Design the visible rear wall of a 2,400 mm robotic kitchen, from 600 to 1,680 mm above the floor. Coordinates are from its lower left corner, seen from the front.

- Behind it: steel posts, welded into a frame, with M5 threads at x = 220 and 2,120, y = 100 and 568.
- In front: an aluminium ledge, 60 mm high, 100 mm deep and 6 kg in weight, centred at y = 568 and carrying about 10 kg. It is drilled for 4.2 mm tapping screws at x = 100, 670, 1,220, 1,770 and 2,240.
- Cupboard sides meet it at x = 604.5, 1,200 and 1,795.5, with pilot holes for the same screws at y = 70 and 180.
- The worktop's rear edge butts against it from y = 270 to 300.
- A 150 mm exhaust spigot passes at (1,320, 415).
- Two electrical boxes centre on (1,520, 180) and (1,940, 180), with screws 110 mm either side.
- Sixteen leads, up to 8 mm thick, pass through: at y = 180, x = 1,460 to 1,580, every 30; at y = 145, x = 1,862 to 2,018, every 26; and at (1,580, 145), (1,100, 534), (1,980, 534) and (1,520, 400).
- Steam and splashes. 30 a year.

This is a large flat sheet with many holes at fixed places, so I cut it from one 18 mm MDF board on the router. One program places every hole from the same corner, and the board itself has no joint in the splash area. Lacquer protects it if it goes on after routing and covers the edges and the holes too. Lacquer alone would still let steam and water get behind the board: the lead holes at (1,100, 534) and (1,980, 534) open above the worktop, with 4 mm of gap round their 3 mm leads, and the worktop only butts against the wall. The lead hole at (1,520, 400) and the duct hole open there too, with 2.5 and 2 mm of gap. So a bead of sanitary silicone closes the worktop's joint as soon as the worktop is in, and the same silicone closes all four holes from behind once the leads and the spigot are in.

The four screws into the posts go in from the front, and their heads lie 1 mm below the face. The upper pair disappears behind the ledge. In plain countersunk holes the screws could miss their threads: the welded posts stand 1,900 mm apart and can be 3 mm out, while a 5.5 mm hole gives an M5 screw only 0.25 mm to either side. So these four holes are 8 mm, each in a 20 mm counterbore 5 mm deep, for an M5 x 20 button screw on a 15 mm washer. That gives 1.5 mm to either side at each post. Washer and head are 1.2 and 2.75 mm high, 3.95 mm of the 5 mm, and the screw reaches 20 - 1.2 - 13 = 5.8 mm into the post.

Ledge and cupboard sides are screwed from behind, through eleven 4.5 mm holes, so none of those heads show. Five screws share the ledge's 6 kg and the 10 kg on it, about 31 N each in shear. The weight also tips the ledge about its lower edge, 30 mm below the screws. Were the whole load at the front edge, 100 mm out, and the ledge's own 59 N at 50 mm, the pull would be (98 × 100 + 59 × 50) / 30 = 425 N, or 85 N on each screw. The screws and the board bear both easily.

The duct hole is 154 mm, 2 mm clear all round the spigot. All sixteen lead holes are 11 mm: one drill size passes the 8 mm leads with room to pull them. Four 3 mm pilot holes place the electrical boxes.

The model, in CadQuery:

```python
"""Back panel, drawn from its lower left corner with its front up.

The constants are the kitchen's: x is 520 less than on the panel, and heights count from the floor, 600 below its lower edge.
"""

import cadquery as cq

RUN_X0 = -520
RUN_L = 2400
UNITS = 4
PANEL = 18
RUN_X1 = RUN_X0 + RUN_L
SIDE_SCREW_Z = (670, 780)
LEG_IN = 32
DOOR_PITCH = (RUN_L - PANEL) / UNITS
SIDE_X = [RUN_X0 + k * DOOR_PITCH for k in range(UNITS + 1)]
LEG_X = [RUN_X0 + LEG_IN, *(x + PANEL / 2 for x in SIDE_X[1:-1]), RUN_X1 - LEG_IN]
BACK_Z0 = 600
SOFFIT_Z = 1680
LEDGE_Z = 1138
LEDGE_H = 60
LEDGE_SCREW_X = (-420, 150, 700, 1250, 1720)
DUCT_AT = (800, 1015)
DUCT_HOLE = 154
UPRIGHT_X = (-300, 1600)
LIGHT_X = (-310, 55, 420, 1620)
LIGHT = (360, 16, 8)
BOX_X = 1000
LINK_X = 1420
BOX_Z = 780
BOX_SCREW_X = 110
WAY_D = 11
BOX_WAYS = [(BOX_X + 30 * k, BOX_Z) for k in range(-2, 3)]
CONTROL_WAY = (BOX_X + 60, BOX_Z - 35)
LINK_WAYS = [(LINK_X + 26 * k, CONTROL_WAY[1]) for k in range(-3, 4)]
LIGHT_WAYS = [(LIGHT_X[2] + 160, LEDGE_Z - LIGHT[2] / 2), (LIGHT_X[3] - 160, LEDGE_Z - LIGHT[2] / 2)]
HOOD_WAY = (BOX_X, 1000)
BACK_SCREW_Z = (700, LEDGE_Z + LEDGE_H / 2)
CLEARANCE = {2: 2.4, 2.5: 2.9, 3: 3.4, 4: 4.5, 5: 5.5, 6: 6.6, 8: 9}
FRAME_HOLE, FRAME_SEAT = 8, (20, 5)  # wide enough for the welded frame's tolerance; the seat sinks an M5 button screw on a 15 mm washer
WOOD_PILOT = 3


def back_panel_holes():
    """For the screws into the frame, the ledge and the inner sides."""
    return [[(x - RUN_X0, z - BACK_Z0) for x in columns for z in rows] for columns, rows in ((UPRIGHT_X, BACK_SCREW_Z), (LEDGE_SCREW_X, BACK_SCREW_Z[1:]), (LEG_X[1:-1], SIDE_SCREW_Z))]


def supply_holes():
    """The ways for the leads, and the pilot holes for the two boxes."""
    return ([(x - RUN_X0, z - BACK_Z0) for x, z in (*LIGHT_WAYS, HOOD_WAY, *BOX_WAYS, CONTROL_WAY, *LINK_WAYS)],
            [(x + side * BOX_SCREW_X - RUN_X0, BOX_Z - BACK_Z0) for x in (BOX_X, LINK_X) for side in (1, -1)])


frame, ledge, sides = back_panel_holes()
ways, pilots = supply_holes()

result = (
    cq.Workplane("XY")
    .box(RUN_L, SOFFIT_Z - BACK_Z0, PANEL, centered=False)
    .faces(">Z")
    .workplane(origin=(0, 0, PANEL))
    .pushPoints(frame)
    .cboreHole(FRAME_HOLE, *FRAME_SEAT)
    .pushPoints(ledge + sides)
    .hole(CLEARANCE[4])
    .pushPoints(ways)
    .hole(WAY_D)
    .pushPoints(pilots)
    .hole(WOOD_PILOT)
    .pushPoints([(DUCT_AT[0] - RUN_X0, DUCT_AT[1] - BACK_Z0)])
    .hole(DUCT_HOLE)
)
```
